This housing carries a robot's bending wrist joint at the end of the forearm. Datum: x along the forearm's axis, bending axis parallel to y at x 835, z 0.

- Forearm: face x 610; M6 at y −79 and −36, z ±59; dowels y −57, z ±58; M8 at y −121, z 3, screwed into the housing from inside the forearm.
- Two drive shafts at (y −101.5, z 25) and (−106.5, −22): bearings 37 across, 24 long from x 610; needle cups 26 across, x 761–773; shafts 24 thick, put in from the forearm. A retainer plate holds the bearings in, with M5 at (y −101, z 49), (−104, 1.5) and (−104, −46).
- Joint bearing: 100 across, y −72 to −85; clamp ring 122, eight M4 on 112. Seal 120, y −60 to −67.
- Gears up to 100 across and their end screw reach y −125. Their cover's seat lies in a plane that starts at x 728, y −133 and leans 14° toward the axis; nine M4.
- The tool head swings beyond y −56, and a hose follows the x axis. At the joint's zero a 5 mm gauge lies in a notch of the head and one of the housing, on the forearm's side.

Peak bending at the forearm: 390 N·m. Oil inside. 3,000 yearly.

With the hose on the axis and the head swinging beside it, the housing reaches the bending axis from one side. It is a hollow beam that ends in a round knuckle, 146 mm across.

It is gravity die cast in aluminium A356 and aged to T6, as it is bolted at one end and loaded at the other. The foot of the beam spreads into a flange, with a gusset on each side of the hose, so the four M6 lie well apart. The M8 at the crown holds the far edge shut.

The shafts' bearing seats are bored from the forearm's face. The needle seats lie 150 mm in, so they are reamed through bushes held in the front bores, which keeps each pair in line. A 30 mm way lets the needle cups pass.

Seal and joint bearing go in from opposite sides of a shoulder. The slanted seat opens the whole gear chamber, so the fitter can set the meshes from outside.

The model, in CadQuery:

```python
"""Wrist housing."""

import math
import cadquery as cq

FOREARM = 835
BEND = (FOREARM, 0)
DRAFT = math.tan(math.radians(1.2))
STOCK = 3  # on cast faces that are machined
CUP_GRIP = 0.05
SHIM = 0.5  # nominal: the fitter measures, and picks each shim, in steps of 0.01, to set a mesh or to make up a bearing's width
NIP = 0.15  # a clamped ring stands so far proud of its seat: more than one ring's tolerance; a pair, which strays more, is shimmed to it
LEAD_IN = 0.5
METRIC = {4: 0.7, 5: 0.8, 8: 1.25}  # pitches


def polar(radius, angles):
    return [(radius * math.cos(math.radians(a)), radius * math.sin(math.radians(a))) for a in angles]


def circle_of(count, diameter, start=0):
    return polar(diameter / 2, [start + 360 * k / count for k in range(count)])


def oblong(u0, u1, v0, v1, radius=0):
    return [(u0, v0, radius), (u1, v0, radius), (u1, v1, radius), (u0, v1, radius)]


def mirrored(points):
    """The points, and then their images on the other side of v = 0."""
    return [*points, *((u, -v, *r) for u, v, *r in reversed(points))]


def corners(points):
    """Corners (u, v, radius): one point for a sharp corner, three along the arc of a round one."""
    flat = [complex(*p[:2]) for p in points]
    found = []
    for before, here, after, point in zip(flat[-1:] + flat[:-1], flat, flat[1:] + flat[:1], points):
        come, go = (here - before) / abs(here - before), (after - here) / abs(after - here)
        turn = math.atan2((go / come).imag, (go / come).real)
        left, side = 1j * (come + go) / abs(come + go), math.copysign(1, turn)
        radius = point[2] if point[2:] else 0
        reach = radius * abs(math.tan(turn / 2))
        arc = [here - come * reach, here + left * side * radius * (1 / math.cos(turn / 2) - 1), here + go * reach] if radius else [here]
        found.append([(p.real, p.imag) for p in arc])
    return found


def outline(work, points):
    """Draws a closed wire of lines and corner radii on a workplane."""
    arcs = corners(points)
    work = work.moveTo(*arcs[0][-1])
    for arc in arcs[1:] + arcs[:1]:
        work = work.lineTo(*arc[0])
        if len(arc) == 3:
            work = work.threePointArc(arc[1], arc[2])
    return work.close()


def drilled(work, points, *steps):
    """Holes along the workplane's normal, in steps (diameter, depth), with the drill's point at the end."""
    section, start = [(0, 0)], 0
    for d, depth in steps:
        section += [(d / 2, start), (d / 2, depth)]
        start = depth
    section.append((0, start + 0.18 * d))
    tool = cq.Workplane("XZ").polyline(section).close().revolve(360, (0, 0), (0, 1)).val()
    return work.pushPoints(points).eachpoint(lambda loc: tool.moved(loc), True)


def tapped(work, points, d, depth):
    pitch = METRIC[d]
    return drilled(work, points, (d, depth), (d - pitch, depth + 2 * pitch))


WRIST_X = 610
FORE_HALF = 68
CROWN_Y = -133
HATCH = (345, 566)
CROWN = [(-103, FORE_HALF, 7), (-118, 55, 30), (CROWN_Y + 1, 27, 50)]
WRIST_FLANGE, WRIST_PARTING, KNUCKLE_D, KNUCKLE_FACE = 626, -95, 146, -60
LID_TIP, LID_ANGLE = 728, 14  # the wrist cover's slanted seat
LID_COS, LID_SIN = math.cos(math.radians(LID_ANGLE)), math.sin(math.radians(LID_ANGLE))
LID = cq.Plane(origin=(LID_TIP, CROWN_Y, 0), xDir=(LID_COS, LID_SIN, 0), normal=(-LID_SIN, LID_COS, 0))  # its z points into the housing


class Ring:
    def __init__(self, bore, outside, width):
        self.bore, self.outside, self.width = bore, outside, width


J5_BEARING = Ring(70, 100, 13)
FIXED_BEARING = Ring(12, 37, 12)
LOOSE_BEARING = Ring(20, 26, 12)
J5_SEAL = Ring(105, 120, 7)
DOWEL = (5, 12)
FIXED_PAIR = 2 * FIXED_BEARING.width  # two 40 degree angular contact bearings, back to back, take the pinion's thrust
FIXED_SEAT = FIXED_PAIR + SHIM - NIP
PINION_WAY = 30
J5_LOOSE_AT = 195
WRIST_SHAFTS = [(-101.5, 25), (-106.5, -22)]
J5_SEAT = 72
J5_CLAMP = 85
J5_CLAMP_SCREWS = circle_of(8, 112, 0)

WRIST_SCREWS, WRIST_DOWELS = mirrored([(-79, 59), (-36, 59)]), mirrored([(-57, 58)])
CROWN_SCREW = (-121, 3)  # the fifth screw comes from inside the forearm, and its thread is in this housing
WRIST_RETAINER_SCREWS = [(-101, 49), (-104, 1.5), (-104, -46)]  # in line with the two bearings
NEEDLE_FLOOR = HATCH[1] - NIP + J5_LOOSE_AT + LOOSE_BEARING.width
LID_START = 14
LID_CENTRE = ((FOREARM - LID_TIP) / LID_COS, 0)
RIM_ANGLES = (-93, -55, -18, 18, 55, 93)
LID_SCREWS = [(27, 0), *mirrored([(34, 34)]), *((LID_CENTRE[0] + u / LID_COS, v) for u, v in polar(67, RIM_ANGLES))]

# the beam: alike on both sides of z = 0, where a ridge stands 1 proud. The die parts at y = -95.
ROOT = WRIST_X - 10  # the casting is drawn over length here, and cut back to the root face
beam = [(-76, 42, 4), (-88, 51, 1.5), (-89, FORE_HALF - 0.5, 2), (WRIST_PARTING, FORE_HALF + 0.2, 0), *CROWN]
body = outline(
    cq.Workplane("YZ", origin=(ROOT, 0, 0)),
    [(beam[0][0] + 1, 0), *beam, (CROWN_Y, 0), *mirrored(beam)[len(beam):]],
).extrude(FOREARM - STOCK - ROOT)

# the flange, with draft away from the parting
rise = -27 - WRIST_PARTING
slim = rise * DRAFT
flange = outline(
    cq.Workplane("XZ", origin=(0, WRIST_PARTING, 0)),
    oblong(ROOT, WRIST_FLANGE + STOCK, -FORE_HALF, FORE_HALF, 3),
)
flange = outline(
    flange.workplane(offset=-rise),
    oblong(ROOT + slim, WRIST_FLANGE + STOCK - slim, slim - FORE_HALF, FORE_HALF - slim, 3 - slim),
).loft(ruled=True)
body = body.union(flange)

for z in (-38, 38):  # gussets on both sides of the hose
    gusset = outline(cq.Workplane("XZ", origin=(0, -86, 0)), oblong(WRIST_X + 4, 745, z - 11, z + 11, 3))
    gusset = outline(gusset.workplane(offset=-57), oblong(WRIST_X + 4, WRIST_FLANGE + 4, z - 6, z + 6, 3)).loft()
    body = body.union(gusset)

# the knuckle
knuckle = [(0, KNUCKLE_FACE + STOCK), (130, KNUCKLE_FACE + STOCK), (KNUCKLE_D - 1, -80, 12), (KNUCKLE_D, WRIST_PARTING),
           (KNUCKLE_D - 3, -108, 10), (94, CROWN_Y - 1, 5), (0, CROWN_Y - 1)]
body = body.union(
    outline(cq.Workplane("XY", origin=(*BEND, 0)), [(d / 2, *rest) for d, *rest in knuckle])
    .revolve(360, (0, 0), (0, 1))
)

# the slanted end, with stock left on the cover's seat
body = body.cut(
    cq.Workplane(LID).workplane(offset=-STOCK - 60).box(220, 180, 60, centered=(False, True, False))
)

# the cored hollow, up to the wall of the gear chamber
core = outline(
    cq.Workplane("YZ", origin=(WRIST_X + 30, 0, 0)),
    mirrored([(-84, 40, 5), (-102, 58, 5), (-113, 49, 20), (-125, 24, 30)]),
).extrude(FOREARM - WRIST_X - 30)
core = core.cut(cq.Workplane("XZ", origin=(FOREARM, -50, 0)).circle(176 / 2).extrude(90))
body = body.cut(core)

# root face
body = body.cut(cq.Workplane("YZ", origin=(WRIST_X, 0, 0)).center(-80, 0).rect(170, 200).extrude(-20))

# fixed bearings, way in for the needle bearings, needle bearings and pinion passages
needle_d, passage_d = LOOSE_BEARING.outside - CUP_GRIP, 22
shaft_bore = [
    (WRIST_X, 0),
    (WRIST_X, FIXED_BEARING.outside / 2 + LEAD_IN),
    (WRIST_X + LEAD_IN, FIXED_BEARING.outside / 2),
    (WRIST_X + FIXED_SEAT, FIXED_BEARING.outside / 2),
    (WRIST_X + FIXED_SEAT, PINION_WAY / 2),
    (WRIST_X + 32, PINION_WAY / 2),
    (WRIST_X + 32, needle_d / 2),
    (NEEDLE_FLOOR, needle_d / 2),
    (NEEDLE_FLOOR + 0.3 * (needle_d - passage_d), passage_d / 2),
    (790, passage_d / 2),
    (790 + 0.18 * passage_d, 0),
]
for y, z in WRIST_SHAFTS:
    body = body.cut(
        cq.Workplane("XY", origin=(0, y, z)).polyline(shaft_bore).close().revolve(360, (0, 0), (1, 0))
    )

# screw seats
for side in (1, -1):
    body = body.cut(
        outline(
            cq.Workplane("XZ", origin=(0, -26, 0)),
            oblong(WRIST_FLANGE, WRIST_FLANGE + 14, side * 46, side * 82, 6.5),
        ).extrude(60)
    )

# screw holes, dowel holes, crown screw and retainer screws
root = cq.Plane(origin=(WRIST_X, 0, 0), xDir=(0, 1, 0), normal=(1, 0, 0))
body = body.cut(cq.Workplane(root).pushPoints(WRIST_SCREWS).circle(6.6 / 2).extrude(WRIST_FLANGE + 3 - WRIST_X))
body = body.cut(drilled(cq.Workplane(root), WRIST_DOWELS, (DOWEL[0], DOWEL[1] / 2 + 1.5)))  # reamed for half of a dowel
body = body.cut(tapped(cq.Workplane(root), [CROWN_SCREW], 8, 21.5))
body = body.cut(tapped(cq.Workplane(root), WRIST_RETAINER_SCREWS, 5, 12.5))

# inner face, J5 seal, room for the hub, bearing shoulder, J5 bearing and gear chamber
clamp_face = NIP - J5_CLAMP
knuckle_bore = [
    (0, KNUCKLE_FACE + STOCK),
    (140, KNUCKLE_FACE + STOCK),
    (140, KNUCKLE_FACE),
    (J5_SEAL.outside + 2 * LEAD_IN, KNUCKLE_FACE),
    (J5_SEAL.outside, KNUCKLE_FACE - LEAD_IN),
    (J5_SEAL.outside, KNUCKLE_FACE - J5_SEAL.width),
    (108, KNUCKLE_FACE - J5_SEAL.width),
    (108, -68.5),
    (92, -68.5),
    (92, -J5_SEAT),
    (J5_BEARING.outside, -J5_SEAT),
    (J5_BEARING.outside, clamp_face + LEAD_IN),
    (J5_BEARING.outside + 2 * LEAD_IN, clamp_face),
    (123, clamp_face),
    (123, -126),
    (0, -126),
]
body = body.cut(
    cq.Workplane("XY", origin=(*BEND, 0))
    .polyline([(d / 2, y) for d, y in knuckle_bore])
    .close()
    .revolve(360, (0, 0), (0, 1))
)

# J5 zero notch, one of a pair across a joint: at that axis's zero a 5 mm gauge lies in both
body = body.cut(
    outline(
        cq.Workplane("XZ", origin=(FOREARM, KNUCKLE_FACE, 0)),
        oblong(-62.5 - 14, -62.5, -2.5, 2.5, 2),
    ).extrude(3)
)

# clamp ring screws
body = body.cut(tapped(cq.Workplane("ZX", origin=(FOREARM, clamp_face, 0)), J5_CLAMP_SCREWS, 4, 8.5 - NIP))

# cover seat and cover screws
body = body.cut(
    cq.Workplane(LID)
    .workplane(offset=-5)
    .center(LID_START, 0)
    .box(210 - LID_START, 190, 5, centered=(False, True, False))
)
body = body.cut(tapped(cq.Workplane(LID), LID_SCREWS, 4, 7.6))

result = body
```
